- Plain bearing in the hinges and cylinder eyes of a grapple.
- Housing: steel, bored 36 mm, 50 mm long. It turns between lugs with 1 mm to spare at each end, so the bearing should not stand out.
- Pin: 29.84 mm in diameter, black-finished heat-treated steel. Grease leaves it through a cross hole at the middle of the housing.
- The bearing must stay fixed in the housing and be replaceable in a workshop press.
- Load: up to 45 kN across the axis one way, 26 kN the other.
- Motion: swings up to 80°, in a second or more.
- Grit, water, irregular greasing.
- Needed: 1,200 a year.

Slow swinging under high load, with poor greasing, suits phosphor bronze. Rolling bearings would dent, and plastic would pick up grit. I turn the bush from cored bar, so little bronze goes to swarf.

The outside is 36.08 mm, a press fit of 0.08 mm in the housing, which holds it without a screw. Pressing it in closes the 30 mm bore by an estimated 0.06 mm. About 0.10 mm is then left round the pin for grease, and no reaming is needed.

It is 48 mm long and sits 1 mm inside each end of the housing, so it never rubs on the lugs. With 1 mm chamfers, 46 mm of it bears: 45 kN / (30 × 46) = 33 MPa, which is moderate for this bronze.

The wall is plain, with no hole or groove. Grease arrives from the pin, at the middle, and works outward to both ends.

The part in CadQuery (millimetres):

```python
"""Jaw bush."""

import cadquery as cq

BUSH_PRESS = 0.08
JAW_PIN_D = 30
JAW_BUSH_OD = 36
JAW_EYE_L = 50


def sleeve(od, bore, length, lead=1):
    """A turned sleeve about z, from its middle."""
    return (
        cq.Workplane("XY", origin=(0, 0, -length / 2))
        .circle(od / 2)
        .circle(bore / 2)
        .extrude(length)
        .edges("%CIRCLE")
        .chamfer(lead)
    )


result = sleeve(JAW_BUSH_OD + BUSH_PRESS, JAW_PIN_D, JAW_EYE_L - 2)
```
